Keeps splashes and dust off a greased wheel bearing (IP54). The cover and the bearing's outer ring turn; shaft and inner ring stand still. Heights are from the bearing's outer face.
- Cover: a recess 29.4 mm across and 1 mm deep behind the bearing, then a 21.5 mm hole to the outside.
- Bearing: the outer ring's face begins at 28.2 mm diameter; the inner ring is 20.4 mm across and must not be touched.
- Shaft: ground, 14.98 to 14.99 mm, up to 500 rpm.
- A fixed washer stands across the shaft at 3.3 mm.
- The hub warms and cools and has no vent; warm air must get out.
- Fitted before the bearing, without glue.
- 40,000 a year.

Grease and a slow rub, 0.4 m/s at the shaft, suit nitrile, compression-moulded in one piece. The bearing holds it in: the rim is 1.2 mm thick in a 1 mm recess, so the outer ring pinches it by 0.2 mm, and it is 0.3 mm over the recess's diameter, so it stays put until the bearing arrives.

From the rim a thin cone slopes outward to a 0.6 mm lip. The lip is 14.4 mm across when free and grips the shaft by about 0.6 mm on the diameter. Because it points outward, pressure inside the hub lifts it and lets warm air go, while splashes press it down.

The cone stands 0.5 mm off the fixed inner ring, and the lip ends at 2.2 mm, clear of the washer. The mould parts at the end faces, so no flash lies on the band that runs on the shaft.

CAD program (FreeCAD, mm):

```python
"""Seal washer. Its rim is pinched between cover and bearing. Its greased lip runs on the ground journal and points outward, so that it lets warm air out.
Z runs outward from the free rim's inner face, so the brief's heights are Z less the 0.2 mm pinch."""

import FreeCAD as App
import Part
from FreeCAD import Vector

EDGE = 0.3  # broken edge
SHAFT_HOLE_D = 21.5
SEAL_SEAT_D, SEAL_SEAT_DEPTH = 29.4, 1  # behind the bearing
BEARING_BORE = 15
INNER_RING_D = 20.4
SEAL_GRIP, SEAL_PRESS, SEAL_PINCH = 0.6, 0.3, 0.2  # its lip under the shaft's diameter; its rim over the seat's diameter and depth
SEAL_RIM_BORE, SEAL_H, SEAL_LIP_T, SEAL_CLEAR = 23, 2.4, 0.6, 0.5


def section(points):
    """A half section from (radius, z) corners, to revolve."""
    corners = [Vector(r, 0, z) for r, z in points]
    return Part.Face(Part.makePolygon(corners + corners[:1]))


rim, rim_t, lip = (SEAL_SEAT_D + SEAL_PRESS) / 2, SEAL_SEAT_DEPTH + SEAL_PINCH, (BEARING_BORE - SEAL_GRIP) / 2
washer = section([(SEAL_RIM_BORE / 2, 0), (rim, 0), (rim, rim_t - EDGE), (rim - EDGE, rim_t), (SHAFT_HOLE_D / 2, rim_t), (lip + SEAL_LIP_T, SEAL_H),
                  (lip, SEAL_H), (lip, SEAL_H - SEAL_LIP_T), (INNER_RING_D / 2, SEAL_PINCH + SEAL_CLEAR)]).revolve(Vector(0, 0, 0), Vector(0, 0, 1), 360)

result = washer
Part.show(result)
```
